Two oil lines cross the welded base of a die casting machine, from the valves at one end to the shot cylinder at the other. Inside the base each line is a rigid pipe.

Measured along the pipe from the outer face of the first plate, in mm:

- Plates at 0 to 16, 1,641 to 1,657 and 3,103 to 3,122 have holes of 35.2 bored in line. The pipe is pushed in from the first plate's side and must sit fast and oil-tight in all three.
- A hose screws onto each end, outside the plates. Its end has a G3/4 male thread 16 long, and a bonded seal that bears on the pipe's face.
- Between the first two plates the pipe lies in the tank's oil.
- It carries up to 130 l/min of mineral oil at 140 bar.

We build 60 machines a year, so 120 pipes.

The pipe is pushed through three holes of 35.2 mm in line, so its outside must be plain: 35 mm from end to end, with no collar or fitting. The hoses' male ends then screw straight into it. Hydraulic tube of S355 needs only sawing, facing to 3,160 mm, and at both ends drilling out to 24.5 mm and tapping G3/4, and it welds well to the plates.

The bore is 23 mm. That is just under the core of a G3/4 thread, so the thread is full, and 130 l/min flows at 2,167,000 mm³/s / 415 mm² = 5.2 m/s.

The wall is 6 mm, but the threaded ends are the weakest place, with 4.3 mm left. There 140 bar gives 14 MPa x 26.4 / (2 x 4.3) = 43 MPa, which S355 carries easily. The same ring of steel is the face for the bonded seal.

The threaded holes are 21.5 mm deep, so the 16 mm stud seats before the tap's run-out. The pipe stands 14 mm out of the first plate and 24 mm out of the last, which leaves room for the welds. At the first plate the weld lies over the thread, so the tap is run through again after welding.

The model, in OpenSCAD:

```openscad
// Shot pipe. z = 0 is its end outside the first plate, 14 mm before that plate's outer face.
// PIPE_START and PIPE_END are places along the machine, where that face lies at -2931.

$fn = 96;

// ISO 228, G3/4: diameter, pitch, stud
PORT_D = 26.44;
PITCH = 1.814;
STUD = 16;
PIPE_D = 35;
PIPE_START = -2945;
PIPE_END = 215;
PIPE_WALL = 6;

length = PIPE_END - PIPE_START;
bore = PIPE_D - 2 * PIPE_WALL;
eps = 0.01;

// The stud's length, and three pitches for the tap's lead and its chips.
port_depth = STUD + ceil(6 * PITCH) / 2;

// An ISO 228 port, from the face at z = 0 upwards.
module port() {
    translate([0, 0, -eps])
        cylinder(d = PORT_D, h = port_depth + eps);
}

module shot_pipe() {
    difference() {
        cylinder(d = PIPE_D, h = length);
        translate([0, 0, -eps])
            cylinder(d = bore, h = length + 2 * eps);
        port();
        translate([0, 0, length])
            mirror([0, 0, 1])
                port();
    }
}

shot_pipe();
```
